On a sewer camera's trolley a 6 mm cable runs down beside the round upright of the handle. Halfway it needs a guide, so that it neither flaps nor gets caught when the trolley is wheeled about.
- Upright: round aluminium bar, 20 mm in diameter; the guide can be slid on from its top end before the handle is fitted. Between the frame and the handle it is plain, but for a flat 2.5 mm deep with two 5.5 mm cross holes, from 436 to 548 mm above its foot. The guide stands below that flat.
- The height is set on assembly and must then hold against a 30 N tug along the bar.
- The cable runs parallel to the bar, is put through before its end is wired, and must be able to slide a little.
- No sharp edges toward cable or hands.
- Rain, sun, wash-down.
- 30 a year.

A ring that slides on the bar and is locked by one screw can stand at any height on the plain part of the bar and needs no hole of its own in the upright. It is turned from black acetal, which doesn't corrode and lets the cable slide.

The bore is 20.3 mm for the 20 mm bar. A 6.5 mm hole beside it, parallel and 15.5 mm from the axis, leaves the 6 mm cable free. With 42 mm outside, about 2 mm of wall stands on either side of that hole.

The M5 set screw enters a quarter turn away from the cable, so it can't touch it. Its thread runs through nearly 11 mm of plastic, which makes up for the soft material. The ring is 14 mm long, so 4.5 mm is left on each side of the thread. Its outer edges have 1.5 mm chamfers for hands and sleeves. The cable's hole has none, so its edges must be deburred well.

The model, in FreeCAD:

```python
"""Lead collar."""

import FreeCAD as App
import Part
from FreeCAD import Vector

X = Vector(1, 0, 0)
Z = Vector(0, 0, 1)
UPRIGHT_D = 20
COLLAR_D = 42
COLLAR_L = 14
COLLAR_LEAD_R = 15.5


def land(d, start, end, first=0, last=0):
    """A length of one diameter in a turned profile, with a chamfer at either end (negative in a bore)."""
    return [(d - 2 * first, start), (d, start + abs(first)), (d, end - abs(last)), (d - 2 * last, end)]


def turned(outside, inside):
    points = [*outside, *inside[::-1], outside[0]]
    section = Part.Face(Part.makePolygon([Vector(d / 2, 0, z) for d, z in points]))
    return section.revolve(Vector(0, 0, 0), Z, 360)


LEAD_COLLAR = land(COLLAR_D, 0, COLLAR_L, 1.5, 1.5), land(UPRIGHT_D + 0.3, 0, COLLAR_L, -0.5, -0.5)


def make_lead_collar():
    tapped = Part.makeCylinder(5 / 2, 13, Vector(-COLLAR_D / 2, 0, COLLAR_L / 2), X)
    drilled = Part.makeCylinder(6.5 / 2, COLLAR_L + 1, Vector(0, COLLAR_LEAD_R, COLLAR_L), -Z)
    return turned(*LEAD_COLLAR).cut(tapped).cut(drilled)


result = make_lead_collar()
Part.show(result)
```
